The round pedestal of a robot's turning deck is wrapped in two half shells of painted aluminium sheet, 1.5 mm thick, with an outside radius of 194.5 mm. Near each end of a shell an M5 button-head screw, its head 9.5 mm across, goes through a 6.6 mm hole into the casting behind. The hole is wide so that the shells can be shifted until their joints line up. Design the piece between head and sheet that holds the shell's end down. It sits in plain view, 43 mm below the deck's underside, and 21 mm above the shell's lower edge. Only the spring of the sheet pulls at it. People brush past it indoors. Four go on each robot, 2,000 a year.

Alone, the screw's head would overlap the 6.6 hole by only 1.5 mm, and less once the shell is shifted. A square plate, 20 by 20, spreads the clamp well beyond the hole, and it fits between the deck and the shell's lower edge.

I leave it flat. Over 20 mm the shell curves away by 10² / (2 × 194.5) = 0.26 mm, so the plate bears along its upright middle line, and bending it to the radius would gain nothing. Two millimetres of DC01 is stiff enough for the pull of a thin sheet.

The hole is 5.5, close round the M5 screw, so the plate stays centred while the shell moves behind it. It is laser cut with corners of 1.5. Tumbling takes the edge off for passing sleeves, and zinc plating gives the bright face.

The part in CadQuery (millimetres):

```python
"""Clamp plate."""

import cadquery as cq

CLAMP_SIDE = 20
CLEAR = {3: 3.4, 4: 4.5, 5: 5.5, 6: 6.6, 8: 9, 10: 11}
SHEET_T = 2


def make_clamp_plate():
    return (
        cq.Workplane("XY")
        .rect(CLAMP_SIDE, CLAMP_SIDE)
        .extrude(SHEET_T)
        .edges("|Z")
        .fillet(1.5)
        .faces(">Z")
        .workplane(origin=(0, 0, SHEET_T))
        .hole(CLEAR[5])
    )


result = make_clamp_plate()
```
